The feedback cable of a flameproof motor is 12 mm thick and rubber-jacketed. A seal deeper in the gland keeps flame in; your part takes the pull, up to 200 N, so that the seal is left in peace.

It sits in a round pocket 22.5 mm across. The cable enters through a 14.5 mm hole in the pocket's floor. A threaded steel nut closes the other end, and its pressing face comes to rest 12 mm above the floor. Its M24 x 1.5 thread in the pocket's wall begins 9 mm above the floor, so the last 3 mm under the nut are not smooth. The nut's pressing wall is 3 mm thick, and the cable leaves through a 14.5 mm hole in it. The cable flexes there, and bare steel would wear its jacket. Expect −20 to 40 °C and solvent vapour, and 500 pieces a year.

The grip must come from squeezing, because nothing may cut the jacket. A rubber ring fills the pocket, 22.5 outside and 12 inside, and is moulded 13.4 mm long. The nut shortens it to 12 mm, by 10%. The pocket's wall keeps it from spreading outward, though some rubber goes into the thread's grooves over the last 3 mm, so it presses on the cable along its whole length.

A hard NBR is chosen: a soft ring would creep out more easily through the 14.5 mm holes. The grip at 200 N has to be tested.

On the nut's side a neck 14.5 across, with a 1.25 mm wall, stands 2.3 mm above the ring as moulded. It keeps the flexing cable off the steel. Whether the squeeze pushes it through the last 0.7 mm of the nut's wall has to be tried. The ring's edges are chamfered 0.5 mm, to start easily over the cable and into the pocket. It is compression moulded in one piece.

CAD program (CadQuery, mm):

```python
"""Signal clamp ring."""

import cadquery as cq

LEAD_IN = 0.5
PITCH = {3: 0.5, 4: 0.7, 5: 0.8, 24: 1.5}
CABLE_WAY_D = 14.5
CLAMP_RING_LONG = 12
CLAMP_SQUEEZE = 1.4
CLAMP_NUT = (24, 12, 3)  # M24 x 1.5: thread, length, its pressing flange
CLAMP_BORE = CLAMP_NUT[0] - PITCH[24]
SIGNAL_CABLE_D = 12

cable_d = SIGNAL_CABLE_D

ring = (
    cq.Workplane("XY")
    .circle(CLAMP_BORE / 2)
    .circle(cable_d / 2)
    .extrude(CLAMP_RING_LONG + CLAMP_SQUEEZE)
    .edges("%CIRCLE")
    .chamfer(LEAD_IN)
)

collar = (
    cq.Workplane("XY")
    .workplane(offset=CLAMP_RING_LONG)
    .circle(CABLE_WAY_D / 2)
    .circle(cable_d / 2)
    .extrude(CLAMP_SQUEEZE / 2 + CLAMP_NUT[2])
)

result = ring.union(collar)
```
